In a motor's terminal box, the winding's three leads meet the supply on this insulating board. Datum: its seat, midway between two M4 bosses 112 mm apart along y.
- 200 V between phases, 82 A continuous; warm, and sometimes damp.
- Each phase has an M8 stud at x = 0, put in from below, with a hexagon head 13 mm across flats and 5.3 mm high. It must not turn while nuts are tightened.
- Lugs are 16 mm wide, and their barrels reach to x = -32. Each stud clamps two of them back to back between two nuts, clear of the plastic: the winding's with its barrel down, the supply's on it with its barrel up. The barrels lie between 9 and 27 mm above the seat. A lug that swings must not touch its neighbour.
- Room: box wall at x = 16, lid 41 mm above the seat, metal floor at least 8 mm below it.
- A loose or overheated joint must not set it alight. 3,000 boards a year.

The board has to insulate, stay stiff when warm and resist flame. Glass-filled, flame-retardant PBT does all three, and injection moulding forms the fine ribs.

The studs stand 30 mm apart, which leaves 14 mm between neighbouring lugs. A barrier 2.8 mm thick at its foot stands in each gap. It rises 18 mm above the board's top and runs back to x = -36, 4 mm past the lugs' barrels, so a lug that swings meets plastic.

The body is a hollow block, 24 x 88 mm and 12 mm high, with 2.5 mm walls. Under its top, two ribs 13.2 mm apart hold each stud's head by its flats. The heads end about 4 mm above the seat, so at least 12 mm of air separates them from the metal floor. Ears 3 mm thick carry the two screws well outside the live parts.

CAD program (FreeCAD, mm):

```python
"""Stud board."""

import math
import FreeCAD as App
import Part
from FreeCAD import Vector

DRAFT = 1
STUD_PITCH = 30
STUD_BOARD = (24, 88, 12)
STUD_BOARD_WALL, STUD_BOARD_EAR, STUD_BOARD_SCREW_Y = 2.5, 3, 56
BARRIER_THICK, BARRIER_HIGH, BARRIER_REACH = 2.8, 18, 36  # they run past the lugs' barrels
CLEAR = {3: 3.4, 4: 4.5, 5: 5.5, 6: 6.6, 8: 9}
NUT_FLATS = 13


def inset(high):
    """How far a drafted wall leans in over a height."""
    return high * math.tan(math.radians(DRAFT))


def rounded_block(length, width, radius, high):
    """A drafted block with rounded corners, its wide end on z = 0."""
    x, y = length / 2 - radius, width / 2 - radius
    wires = []
    for z, r in ((0, radius), (high, radius - inset(high))):
        k = r * math.sqrt(0.5)
        wires.append(Part.Wire([
            Part.makeLine(Vector(-x, -y - r, z), Vector(x, -y - r, z)),
            Part.Arc(Vector(x, -y - r, z), Vector(x + k, -y - k, z), Vector(x + r, -y, z)).toShape(),
            Part.makeLine(Vector(x + r, -y, z), Vector(x + r, y, z)),
            Part.Arc(Vector(x + r, y, z), Vector(x + k, y + k, z), Vector(x, y + r, z)).toShape(),
            Part.makeLine(Vector(x, y + r, z), Vector(-x, y + r, z)),
            Part.Arc(Vector(-x, y + r, z), Vector(-x - k, y + k, z), Vector(-x - r, y, z)).toShape(),
            Part.makeLine(Vector(-x - r, y, z), Vector(-x - r, -y, z)),
            Part.Arc(Vector(-x - r, -y, z), Vector(-x - k, -y - k, z), Vector(-x, -y - r, z)).toShape(),
        ]))
    return Part.makeLoft(wires, True, True)


def slot_block(start, end, radius, high):
    """A drafted block with round ends about two centres, its wide end on z = 0."""
    along = (end - start).normalize()
    side = along.cross(Vector(0, 0, 1))
    wires = []
    for z, r in ((0, radius), (high, radius - inset(high))):
        a, b = start + Vector(0, 0, z), end + Vector(0, 0, z)
        wires.append(Part.Wire([
            Part.makeLine(a + side * r, b + side * r),
            Part.Arc(b + side * r, b + along * r, b - side * r).toShape(),
            Part.makeLine(b - side * r, a - side * r),
            Part.Arc(a - side * r, a - along * r, a + side * r).toShape(),
        ]))
    return Part.makeLoft(wires, True, True)


def rib(length, thick, top, deep, y):
    """A rib across the board that thins downwards from its root at the top."""
    wires = []
    for z, d in ((top - deep, inset(deep)), (top, 0)):
        dx, dy = length / 2 - d, thick / 2 - d
        wires.append(Part.makePolygon([
            Vector(-dx, y - dy, z),
            Vector(dx, y - dy, z),
            Vector(dx, y + dy, z),
            Vector(-dx, y + dy, z),
            Vector(-dx, y - dy, z),
        ]))
    return Part.makeLoft(wires, True, True)


def stud_board_room():
    """The hollow under the stud board, with two ribs that hold each stud's head by its flats."""
    length, width, high = STUD_BOARD
    w = STUD_BOARD_WALL
    room = rounded_block(length - 2 * w, width - 2 * w, 2, high - w)
    ribs = []
    for stud_y in (-STUD_PITCH, 0, STUD_PITCH):
        for side in (-1, 1):
            y = stud_y + side * (NUT_FLATS + 0.2 + w) / 2
            ribs.append(rib(length, w, high - w, 5, y))
    return room.cut(ribs)


length, width, high = STUD_BOARD
board = rounded_block(length, width, 4, high)
ears = slot_block(Vector(0, -STUD_BOARD_SCREW_Y, 0), Vector(0, STUD_BOARD_SCREW_Y, 0), 8, STUD_BOARD_EAR)
barriers = []
for y in (-STUD_PITCH / 2, STUD_PITCH / 2):
    r = BARRIER_THICK / 2
    barriers.append(slot_block(
        Vector(-BARRIER_REACH + r, y, 0), Vector(length / 2 - 1 - r, y, 0), r, high + BARRIER_HIGH))
board = board.multiFuse([ears] + barriers).removeSplitter()
board = board.cut(stud_board_room())

holes = [Part.makeCylinder(8.4 / 2, high, Vector(0, y, 0)) for y in (-STUD_PITCH, 0, STUD_PITCH)]
for y in (-STUD_BOARD_SCREW_Y, STUD_BOARD_SCREW_Y):
    holes.append(Part.makeCylinder(CLEAR[4] / 2, STUD_BOARD_EAR, Vector(0, y, 0)))
board = board.cut(holes)

result = board.removeSplitter()
Part.show(result)
```
